Wanted: the carrier for a meter's moving coil, which must also damp the pointer. 20,000 a year. Datum: coil centre, z along the pivot axis.

- Swings 50° each way round an iron core 11 mm in diameter and 10 mm long, inside pole faces of 14 mm bore. It must touch neither.
- Carries 1,000 turns of 0.02 mm enamelled wire, wound to a section of 2.7 × 0.3 mm.
- A pivot base with a round foot 3.4 mm across is cemented at each end, at z = ±6.3, and must be centred on the axis.
- Field 0.37 T; effective coil area 1.2 cm²; spring stiffness 1.4 µN·m/rad. The pointer must settle within 3 s.
- Must not short the winding or the pivot bases.
- As light as possible, since its weight rests on the pivots.

A closed metal turn moving in the field brakes itself, so the carrier can be the damper. Aluminium 3003 is light and conducts well. A slice of drawn square tube has no joint to add resistance; annealed, its edges can be turned up into cheeks.

The loop is 12 mm square outside and 3 mm wide, in 0.15 mm wall, with cheeks 0.45 mm high. It clears the core by 0.35 mm along its sides and 0.32 mm at its rounded corners. The cheek corners swing at a radius of 6.62 mm, 0.38 mm inside the poles; a 5 mm wide loop would leave 0.08 mm.

Its resistance is about 2.7 mΩ, so damping is (0.37 × 1.2 × 10⁻⁴)² / 0.0027 = 0.7 µN·m·s. Against the springs that is a 0.5 s time constant, settled in about 2 s.

Corners of R1.2 let the cheeks form. Round seats of 3.44 mm, sunk in the cheeks, centre the pivot bases. Anodising comes last and insulates it all.

The model, in OpenSCAD:

```openscad
// Former. A channel all round; seats sunk in its cheeks put both pivot bases on the coil's axis.

$fn = 96;

FORMER = 12;
FORMER_T = 0.15;
FORMER_W = 3;
FORMER_R = 1.2;
CHEEK_H = 0.45;
WINDING_T = 0.3;
FOOT_D = 3.4;
FOOT_PLAY = 0.04;
COIL_END = FORMER / 2 + WINDING_T;
eps = 0.01;

module block(outside, radius, width) {
    rotate([90, 0, 0])
        linear_extrude(height = width, center = true)
            offset(r = radius)
                square(outside - 2 * radius, center = true);
}

module cheek() {
    block(FORMER + 2 * CHEEK_H, FORMER_R + CHEEK_H, FORMER_T);
}

// ends halfway into the cheeks
module web() {
    block(FORMER, FORMER_R, FORMER_W - FORMER_T);
}

module opening() {
    block(FORMER - 2 * FORMER_T, FORMER_R - FORMER_T, FORMER_W + 2 * eps);
}

module seat() {
    translate([0, 0, COIL_END])
        cylinder(d = FOOT_D + FOOT_PLAY, h = CHEEK_H);
}

module former() {
    difference() {
        union() {
            web();
            for (s = [-1, 1])
                translate([0, s * (FORMER_W - FORMER_T) / 2, 0])
                    cheek();
        }
        opening();
        seat();
        mirror([0, 0, 1]) seat();
    }
}

former();
```
